Design the post that holds a small reflector in front of a display model's dish.
- At its foot it is bonded into a metal hub, in a socket 6.2 mm across and 10 mm deep with a flat seat. The hub's M5 thread, bored 4.2 mm, opens in the middle of that seat.
- The reflector's back must stand 68 mm in front of the hub's face. It is tapped M4 right through, 8.5 mm thick, and screws on until it bears on the post.
- The thread must not show at the reflector's front.
- Visitors can reach it: allow 30 N sideways at the reflector, about 74 mm from the hub. It must spring back.

At the hub's face the push gives 30 x 74 / 21.2 mm³ = 105 MPa in a 6 mm rod. Hard-drawn phosphor bronze takes that well within its elastic range, so the post springs back. Rod of 6 mm also fits the socket as bought, with a thin gap for adhesive, and only its ends need the lathe.

The plain part is 78 mm long: 10 in the socket and 68 free. At the tip the rod steps down to an M4 stub, and the step is the shoulder on which the reflector bears. A relief, 3 mm across and 2 mm wide, lets the thread run out, so the reflector reaches the shoulder. The stub is 7 mm long in all and ends 1.5 mm inside the 8.5 mm reflector, out of sight. Both ends have 0.5 mm chamfers to start them in their holes. At the foot this leaves a flat 5 mm across, only as wide as the hub's M5 thread, whose groove opens in the seat and cuts away part of the ring round the 4.2 mm bore. So the foot as drawn does not land all round. Its chamfer must come down to 0.2 mm, which still starts it in the socket: the flat is then 5.6 mm across and reaches 0.3 mm past the thread, or 0.2 mm on the one side if the post stands against the socket's wall.

The part in CadQuery (millimetres):

```python
"""Feed post."""

import cadquery as cq

FEED_D, FEED_L = 6, 68
FEED_SEAT = 10
FEED_THREAD, FEED_RELIEF = 7, (3, 2)  # M4 at the tip; the relief's diameter and width
LEAD_IN = 0.5

neck, relief = FEED_RELIEF
result = (
    cq.Workplane("XY", origin=(0, 0, -FEED_SEAT))
    .circle(FEED_D / 2)
    .extrude(FEED_SEAT + FEED_L)
    .faces(">Z")
    .workplane()
    .circle(neck / 2)
    .extrude(relief)
    .faces(">Z")
    .workplane()
    .circle(4 / 2)
    .extrude(FEED_THREAD - relief)
    .faces("<Z or >Z")
    .edges()
    .chamfer(LEAD_IN)
)
```
